A waiter robot carries its 5 kg battery low in the base, in a shallow tray that slides out for service. This part holds the battery down and keeps it from shifting sideways.

Datum: the face the battery stands on, at the middle of the strap.
- Battery: 150 mm wide, 92 mm high, longer than the strap.
- A foam pad, 5 mm thick when free, lies on the battery and should be squeezed to about 3.4 mm.
- The tray has an ear on each side, level with the datum, 60 mm wide and reaching 101 mm from the middle. M5 screws pass through it at x ±91, y ±18 into the chassis.
- The screws are driven from straight above with a long key.
- A deck lies 100 mm above the datum, with a 12 mm hole over each screw for the key.
- Load: 100 N upwards or sideways, if the robot is tipped or dropped off a step.
- 100 a year.

The battery has to be held in two directions, up and sideways, and a top hat does both in one piece. I cut it from 2 mm mild steel, fold it with four square bends and powder coat it.

The legs stand 151 mm apart inside, half a millimetre clear of the battery on each side. The crown is 95.4 mm up, which squeezes the pad by 1.6 mm, so the battery is pressed down even if it is a little low. The top comes to 97.4 mm, under the deck.

The strap is 60 mm wide. Across a foot's two screw holes 49 mm remain, with a section modulus of 33 mm³. A sideways 100 N at half the battery's height, taken by one leg alone, gives 100 x 46 / 33 = 140 N/mm² there, well under the yield of 235. Upwards, the crown sees less.

The feet turn outwards over the tray's ears, so the same four screws hold strap and tray, and a key reaches them from above.

The part in FreeCAD (millimetres):

```python
"""Battery strap."""

import FreeCAD as App
import Part
from FreeCAD import Vector
import math

CLEAR = {3: 3.4, 4: 4.5, 5: 5.5, 6: 6.6, 8: 9}
SHEET_T = 2
BATTERY = (150, 190, 92)
BATTERY_PLAY = 0.5
STRAP_W = 60
STRAP_SPAN = 202
STRAP_HOLES = (91, 18)
PAD_SQUEEZED = 3.4


def corners(x, y):
    return [(x, y), (-x, y), (-x, -y), (x, -y)]


def folded(outline):
    """The section of a strip with square bends, from the (x, z, radius) of its corners."""
    points = [Vector(x, 0, z) for x, z, radius in outline]
    bends = []
    for k, (x, z, radius) in enumerate(outline):
        corner = points[k]
        before = (points[k - 1] - corner).normalize() * radius
        after = (points[(k + 1) % len(points)] - corner).normalize() * radius
        middle = corner + (before + after) * (1 - math.sqrt(0.5))
        bends.append((corner + before, middle, corner + after))
    edges = []
    for k, (start, middle, end) in enumerate(bends):
        edges.append(Part.LineSegment(bends[k - 1][2], start).toShape())
        if outline[k][2] > 0:
            edges.append(Part.Arc(start, middle, end).toShape())
    return Part.Face(Part.Wire(edges))


def hat(span, inside, height, thickness):
    """The section of a top hat that stands on z = 0, with height under its crown; inside radius one thickness."""
    end, inner, outer = span / 2, inside / 2, inside / 2 + thickness
    tight, wide = thickness, 2 * thickness
    return folded([
        (-end, thickness, 0),
        (-outer, thickness, tight),
        (-outer, height + thickness, wide),
        (outer, height + thickness, wide),
        (outer, thickness, tight),
        (end, thickness, 0),
        (end, 0, 0),
        (inner, 0, wide),
        (inner, height, tight),
        (-inner, height, tight),
        (-inner, 0, wide),
        (-end, 0, 0),
    ])


STRAP_HAT = (STRAP_SPAN, BATTERY[0] + 2 * BATTERY_PLAY, BATTERY[2] + PAD_SQUEEZED, SHEET_T)

section = hat(*STRAP_HAT)
section.translate(Vector(0, -STRAP_W / 2, 0))
strap = section.extrude(Vector(0, STRAP_W, 0))
for x, y in corners(*STRAP_HOLES):
    strap = strap.cut(Part.makeCylinder(CLEAR[5] / 2, SHEET_T, Vector(x, y, 0)))

result = strap
Part.show(result)
```
